The head holds a line of light above a wafer's rim and travels along x on one column. Heights are from the seat of its LED board, z 0. The column, 12 long in x and 8 wide, is centred at x −25. Its top is at z −18, with M2.5 threads at x −28 and −22. The light must leave as a line 30 mm long along x, centred at x 5, through a glass lens of 31 x 6 x 3 whose flat underside lies at z −7. The board covers x −19 to 19.5, 12 wide, with M2 screws at (−16, ±3.5). A cap is held by M2 screws at x −28 and 16, y ±9. The wafer's top passes at z −10.7, its rim coming in as far as x −7.5 when the wafer lies 12.5 mm off centre, and wants 2 mm of clearance. The board's lead needs a 5.5 mm way down at (−25, −5.2). Two hundred are needed each year.

The rim has to pass under the light but stay clear of the column, so the head is an L: a foot on the column and an arm over the wafer. The arm is 8 mm thick and clears the wafer by 2.7 mm. The throat's back wall is at x −19, 11.5 mm beyond the rim's furthest point.

It is milled from 6061-T6 and nickel-plated. The lens pocket is 34 x 6.2 mm. The extra length makes room for the cutter's 1.6 mm corner radius, while the sides hold the lens in line within 0.2 mm. A 1 mm floor carries the glass, with a slit of 30 x 3.5 mm through it.

A groove 8.05 wide and 1 deep under the foot fits over the column and stops the light line from turning. The column screws are sunk 4 mm from above, below the cap. The lead's 5.5 mm hole runs right through the foot.

The model, in OpenSCAD:

```openscad
// Head. Its top lies on z = 0.

$fn = 96;
eps = 0.01;

SIDES = [-1, 1];
PITCH = 0.4;  // M2
CLEAR = 2.7;  // M2.5
COUNTERBORE = 5;  // M2.5
FINE_R = 1.6;
HEAD_X = [-36, 24];
HEAD_TOP = 158;
HEAD_EDGE = 1.5;
HEAD_W = 26;
HEAD_FOOT = 139;
HEAD_THROAT = 150;
LIGHT_X = 5;  // the light line
LIGHT_L = 30;
COLUMN_X = -25;
COLUMN_L = 12;
COLUMN_T = 8;
COLUMN_SCREWS = 6;
COLUMN_LET = 1;  // depth of the groove that keeps the head from turning on its column
COLUMN_GROOVE = COLUMN_T + 0.05;
THROAT_X = COLUMN_X + COLUMN_L / 2;
PLUG_WAY = 5.5;
PLUG_WAY_Y = -5.2;
HEAD_SINK = 4;
HEAD_CAP_SCREWS = [for (x = [-28, 16], s = SIDES) [x, s * 9]];
LENS = [31, 6];
LENS_Z = HEAD_THROAT + 1;
LIGHT_SLIT = 3.5;
GLASS_END = 3;  // a seat is so much longer and wider than its glass
GLASS_SIDE = 0.2;
LIGHT_SCREWS = [for (s = SIDES) [-16, s * 3.5]];

COLUMN_SCREW_X = [for (s = SIDES) COLUMN_X + s * COLUMN_SCREWS / 2];

foot = HEAD_FOOT - HEAD_TOP;
throat = HEAD_THROAT - HEAD_TOP;

module bore(d, depth) {
    translate([0, 0, -depth])
        cylinder(d = d, h = depth + eps);
}

// blind hole with the drill's point
module drilled(d, depth) {
    rotate_extrude()
        polygon([[0, eps], [d / 2, eps], [d / 2, -depth], [0, -depth - 0.3 * d]]);
}

module tapped(d, depth) {
    bore(d, depth);
    drilled(d - PITCH, depth + 3 * PITCH);
}

module counterbored(sink, through) {
    bore(CLEAR, through);
    bore(COUNTERBORE, sink);
}

module glass_seat(size) {
    offset(r = FINE_R)
        square([size[0] + GLASS_END - 2 * FINE_R, size[1] + GLASS_SIDE - 2 * FINE_R], center = true);
}

module slot(length, width) {
    hull()
        for (s = SIDES)
            translate([s * (length - width) / 2, 0])
                circle(d = width);
}

module side() {
    hull() {
        translate([HEAD_X[0], throat])
            square([HEAD_X[1] - HEAD_X[0], -throat - HEAD_EDGE]);
        for (x = [HEAD_X[0] + HEAD_EDGE, HEAD_X[1] - HEAD_EDGE])
            translate([x, -HEAD_EDGE])
                circle(HEAD_EDGE);
    }
    translate([HEAD_X[0], foot])
        square([THROAT_X - HEAD_X[0], throat - foot + 1]);
}

module head() {
    difference() {
        rotate([90, 0, 0])
            linear_extrude(HEAD_W, center = true)
                side();

        // column groove
        translate([HEAD_X[0] - eps, -COLUMN_GROOVE / 2, foot - eps])
            cube([THROAT_X - HEAD_X[0] + 2 * eps, COLUMN_GROOVE, COLUMN_LET + eps]);

        // lens pocket
        translate([LIGHT_X, 0, LENS_Z - HEAD_TOP])
            linear_extrude(HEAD_TOP - LENS_Z + eps)
                glass_seat(LENS);

        // light slit
        translate([LIGHT_X, 0, throat - eps])
            linear_extrude(-throat + 2 * eps)
                slot(LIGHT_L, LIGHT_SLIT);

        translate([COLUMN_X, PLUG_WAY_Y, 0])
            bore(PLUG_WAY, -foot + eps);

        for (x = COLUMN_SCREW_X)
            translate([x, 0, 0])
                counterbored(HEAD_SINK, -foot + eps);

        for (i = [0, 1])
            translate(concat(HEAD_CAP_SCREWS[i], 0))
                tapped(2, 6);

        for (p = concat([HEAD_CAP_SCREWS[2], HEAD_CAP_SCREWS[3]], LIGHT_SCREWS))
            translate(concat(p, 0))
                bore(2, -throat + eps);
    }
}

head();
```
